Design the stationary rubbing plate of a spring-closed brake, 10,000 a year. Its front face is the datum and rests on three pads. Each pad has an M3 thread on a 49 mm circle, at 30, 150 and 270 degrees, and a lip outside it; the lips are turned to 56.3 diameter and should centre the plate. At 90, 210 and 330 degrees on the same circle, 6 mm spacers stand on the rear face, held by M3 screws from the front.

A friction lining rubs on the rear face between 16 and 20.5 mm radius, pressed by 35 N. It may drag with 0.3 N m in a hard stop, and the spacers bring in another 0.3. A toothed hub, 24 across, turns in the middle. The plate can be up to 2.5 thick. The spacers start from its rear face, so a plate that isn't flat shows up directly in a brake gap of only 0.2 mm.

With a 0.2 mm gap in the brake, flatness matters more than strength. I stamp the plate from DC01 strip, grind both sides flat to 1.9 mm and nickel-plate it against rust, which would make the lining stick.

The outside is 56 mm, so the lips centre it with 0.15 mm a side. The bore is 28 mm. It clears the hub by 2 mm all round and starts 2 mm inside the lining's track, so the lining never runs over an edge.

All six holes are 3.4 mm on the one 49 mm circle, three for the screws into the pads and three for the spacers. They lie outside the lining's track: their inner edge is at 24.5 − 1.7 = 22.8 mm radius against 20.5. The load is small, since 0.6 N m at 24.5 mm is 24 N shared by the three screws into the pads.

CAD program (FreeCAD, mm):

```python
"""Brake fixed plate."""

import math
import FreeCAD as App
import Part
from FreeCAD import Vector

M3_CLEAR = 3.4
BRAKE_D = 56
BRAKE_CIRCLE = 49
FIXED_T = 1.9
DISC_FACE_D = 32
SCREW_ANGLES = (30, 150, 270)
SPACER_ANGLES = (90, 210, 330)


def polar(radius, degrees):
    return radius * math.cos(math.radians(degrees)), radius * math.sin(math.radians(degrees))


BRAKE_SCREWS = [polar(BRAKE_CIRCLE / 2, a) for a in SCREW_ANGLES]
SPACERS = [polar(BRAKE_CIRCLE / 2, a) for a in SPACER_ANGLES]

plate = Part.makeCylinder(BRAKE_D / 2, FIXED_T)
holes = [Part.makeCylinder(DISC_FACE_D / 2 - 2, FIXED_T + 2, Vector(0, 0, -1))]
for x, y in BRAKE_SCREWS + SPACERS:
    holes.append(Part.makeCylinder(M3_CLEAR / 2, FIXED_T + 2, Vector(x, y, -1)))
plate = plate.cut(holes)

result = plate
Part.show(result)
```
